A robot's forearm is turned by a motor built straight onto its reducer, and this shaft carries all the fast parts. A cable tube, 13.6 mm outside, runs through its middle and doesn't spin with it.

Positions in mm along the axis, from the front of the reducer's flange:
- −21 to −17: shaft seal, for 20 mm diameter
- −6 to 10: reducer cam, bore 20, driven by a 2 × 2 × 8 key centred at 2, and held forward by a DIN 471 circlip for 20 mm
- 10 to 14 and 32 to 36: ball bearings, 20 × 27 × 4, whose inner rings slide on
- 17 to 29: magnet ring, bore 22.04, glued
- 38 to 48: brake disc, bore 20, same key centred at 43
- 49.5 to 53: encoder ring, bore 20, glued

It turns at 3200 rpm and carries 0.3 N m when the brake holds. Parts must go on from both ends. 200 a year.

Parts slide on from both ends, so the shaft is thickest in the middle: 22 mm from 14 to 32, and 19.98 mm on either side. The thick part takes the magnet ring, and its two shoulders space the bearings. In front, the circlip holds cam and bearing against the shoulder; its groove is 19 mm across and 1.3 mm wide. The shaft runs from −22 to 53, so it passes right through the seal and ends flush with the encoder ring.

A 15 mm bore clears the cable tube by 0.7 mm all round. It leaves a wall of 2.5 mm, and 1.3 mm under the keyseats, which are 1.2 mm deep. That is thin but enough: 0.3 N m at 10 mm radius puts only 30 N on a key.

I turn it from C45 steel and then mill the two keyseats from one side. Under the seal that isn't enough: at 3200 rpm the lip rubs at 3.4 m/s, where a turned spiral would pump grease past it and soft steel would wear into a groove. So the front end, from −22 to −15, is left oversize, induction hardened to at least 45 HRC and plunge-ground to 19.98 mm, at Ra 0.2 to 0.8 µm. Steel grows with heat like the bearing rings, so their sliding fit stays the same when warm.

The part in build123d (millimetres):

```python
"""J4 rotor shaft. It runs right through the reducer, to a seal in the output. A circlip holds the cam against the front bearing."""

from collections import namedtuple
from build123d import *

BOND = 0.02
LEAD_IN = 0.5
B6704 = (20, 27, 4)
Gear = namedtuple("Gear", "flange thick pilot reach circle screw output out_circle out_screw out_count rear cup centre shaft ratio")
J4_GEAR = Gear(73, 7, 56, 27, 65, 4, 44, 34, 4, 6, 38, 35.6, 26, 20, 80)
KEYS = {8: (2, 1.2, 8), 12: (4, 2.5, 10), 14: (5, 3, 10), 20: (2, 1.2, 8)}  # DIN 6885 keys by shaft: width, depth of the seat, length; the hollow 20 takes the key of the 8
CAM_FRONT = -6
SHIELD_T = 3
HOUSING_END = 37.5
HOUSING_FLOOR = 5.5
ROTOR_BODY_D = 22
ROTOR_BORE = 15
ROTOR_Z = (-22, 53)
CIRCLIP = (19, 24, 1.2, 1.3)
BRAKE_T = 11
ACROSS = {"X": Plane.YZ, "Y": Plane.XZ, "Z": Plane.XY}


def level(axis, at):
    """The plane square to an axis; its sketch has the other two coordinates, in their order."""
    return ACROSS[axis].offset(-at if axis == "Y" else at)


def turned(profile, axis="Z", at=(0, 0), mode=Mode.ADD):
    """Revolves corners (diameter, place along the axis, chamfer if any)."""
    plane, points = level(axis, 0), []
    corners = [Vector(c[0] / 2, -c[1] if axis == "Y" else c[1]) for c in profile]
    for k, p in enumerate(corners):
        points += [p + (corners[n % len(corners)] - p).normalized() * profile[k][2] for n in (k - 1, k + 1)] if profile[k][2:] else [p]
    face = Face(Wire.make_polygon([plane.from_local_coords((at[0] + p.X, at[1], p.Y)) for p in points]))
    revolve(face, Axis(plane.from_local_coords((*at, 0)), plane.z_dir), mode=mode)


def key_z(gear):
    return gear.thick - 2 - KEYS[gear.shaft][2] / 2


def keyseat(d, z):
    width, depth, length = KEYS[d]
    with BuildSketch(level("Y", d / 2)) as slot, Locations((0, z)):
        SlotOverall(length, width, rotation=90)
    extrude(slot.sketch, depth, both=True, mode=Mode.SUBTRACT)


J4_BEARING_Z = (J4_GEAR.thick + SHIELD_T, HOUSING_END - HOUSING_FLOOR)
J4_KEY_Z = (key_z(J4_GEAR) + 1, HOUSING_END + BRAKE_T / 2)  # in the cam, and in the brake's hub

with BuildPart() as shaft:
    d, low, high, (groove, _, _, wide) = J4_GEAR.shaft - BOND, J4_BEARING_Z[0] + B6704[2], J4_BEARING_Z[1], CIRCLIP
    turned([(ROTOR_BORE, ROTOR_Z[0]), (d, ROTOR_Z[0], LEAD_IN), (d, low), (ROTOR_BODY_D, low), (ROTOR_BODY_D, high, 0.3), (d, high), (d, ROTOR_Z[1], LEAD_IN), (ROTOR_BORE, ROTOR_Z[1])])
    turned([(groove, CAM_FRONT - wide), (ROTOR_BODY_D, CAM_FRONT - wide), (ROTOR_BODY_D, CAM_FRONT), (groove, CAM_FRONT)], mode=Mode.SUBTRACT)
    for z in J4_KEY_Z:
        keyseat(J4_GEAR.shaft, z)

result = shaft.part
```
